Above the viewing slot of a robot's laser scanner the cover needs a ceiling, and a front wall from there up to the deck cover. Both are this part.

Measured in mm from the middle of the front face, heights from the floor:

- The ceiling's underside is at 254. The scanner's head below it ends at 250 and must stay clear.
- The front wall ends at 355; the deck cover's wall begins at 355.8 in the same plane.
- Side walls: outer faces 360 apart, 1.5 thick. Above the slot they begin at 254. Their raw front edges stand 1.5 behind the front face and must not show.
- The slot's back wall is welded to the ceiling. Its front face is 79 wide, 105 behind the datum, then runs back at 45 degrees to the side walls. It is 1.5 thick.
- Wiped down with disinfectant daily.
- Needed: 200 a year.

Scanner clearance fixes the ceiling and the deck cover fixes the top edge, which leaves the question of how to join the two faces. A single fold in 1.5 mm DC01 does it and puts a smooth rounded edge over the slot. The part is laser cut, folded, welded into the cover and powder coated with it.

The front wall is the full 360 mm wide above the fold, so it laps over the side walls' raw edges. The fold itself is 356 mm wide, because there the bent sheet has to pass between the side walls. Alone, it would leave the lowest 3 mm of each raw edge bare, from 254 to 257. So at each end of the front wall a lug, 1.5 mm wide and 3 mm long, runs straight down over the raw edge. A laser-cut slit of 0.5 mm parts it from the fold, so that it stays flat when the sheet is bent. The weld closes both slits and runs each lug into its side wall, and the corners are dressed to the fold's curve before the cover is coated.

The ceiling covers only what lies ahead of the slot's back wall, plus 5 mm measured from that wall's front face. That leaves 3.5 mm behind the wall for the weld. Cutting the sheet back along the 45 degree runs keeps the space behind open for the equipment.

The part in FreeCAD (millimetres):

```python
"""Slot roof. The origin is on the floor under the robot's middle, with y forward and z up; the front face is at y = 270."""

import math
import FreeCAD as App
import Part
from FreeCAD import Vector

WIDTH = 360
LENGTH = 540
SIDE, FRONT = WIDTH / 2, LENGTH / 2
SHEET = 1.5
SHOULDER = 2 * SHEET  # outside radius of the fold
SEAM = 355
SLOT_HIGH = 254
SLOT_END = 26
SLOT_BACK = 165
SLOT_LAND = 5  # the ceiling runs on this far behind the front face of the slot's back wall


def folded(x):
    """The section of the brow's folded sheet, in the plane across x."""
    y, z = FRONT - SHOULDER, SLOT_HIGH + SHOULDER  # middle of the fold

    def line(a, b):
        return Part.LineSegment(Vector(x, *a), Vector(x, *b)).toShape()

    def fold(r):
        d = r / math.sqrt(2)
        return Part.Arc(Vector(x, y, z - r), Vector(x, y + d, z - d), Vector(x, y + r, z)).toShape()

    inside = SHOULDER - SHEET
    return Part.Face(Part.Wire([
        line((FRONT - 10, SLOT_HIGH), (y, SLOT_HIGH)),
        fold(SHOULDER),
        line((FRONT, z), (FRONT, SEAM)),
        line((FRONT, SEAM), (FRONT - SHEET, SEAM)),
        line((FRONT - SHEET, SEAM), (FRONT - SHEET, z)),
        fold(inside),
        line((y, SLOT_HIGH + SHEET), (FRONT - 10, SLOT_HIGH + SHEET)),
        line((FRONT - 10, SLOT_HIGH + SHEET), (FRONT - 10, SLOT_HIGH)),
    ]))


SLOT_CORNER = SIDE - SHEET + SLOT_END - SLOT_BACK  # half the width of the slot wall's middle face


def slot_plan():
    """Outline of the ceiling: all that lies ahead of the slot's back wall, and a land behind it."""
    inner, back, shift = SIDE - SHEET, SLOT_BACK - SLOT_LAND, SLOT_LAND * math.sqrt(2)
    corner = SLOT_CORNER + SLOT_LAND - shift
    half = [(corner, back), (inner, SLOT_END - shift), (inner, FRONT - SHOULDER)]
    points = half + [(-x, y) for x, y in reversed(half)]
    return Part.Face(Part.makePolygon([Vector(x, y, SLOT_HIGH) for x, y in points + points[:1]]))


def make_slot_roof():
    ceiling = slot_plan().extrude(Vector(0, 0, SHEET))
    # the brow
    reach = SIDE - SHEET - 0.5
    brow = folded(-reach).extrude(Vector(2 * reach, 0, 0))
    # it covers the side panels' edges
    cover = Part.makeBox(WIDTH, SHEET, SEAM - SLOT_HIGH - SHOULDER, Vector(-SIDE, FRONT - SHEET, SLOT_HIGH + SHOULDER))
    # lugs cover them beside the fold; welded and dressed to its curve
    lugs = [Part.makeBox(SHEET, SHEET, SHOULDER, Vector(x, FRONT - SHEET, SLOT_HIGH)) for x in (-SIDE, SIDE - SHEET)]
    return ceiling.multiFuse([brow, cover] + lugs).removeSplitter()


result = make_slot_roof()
Part.show(result)
```
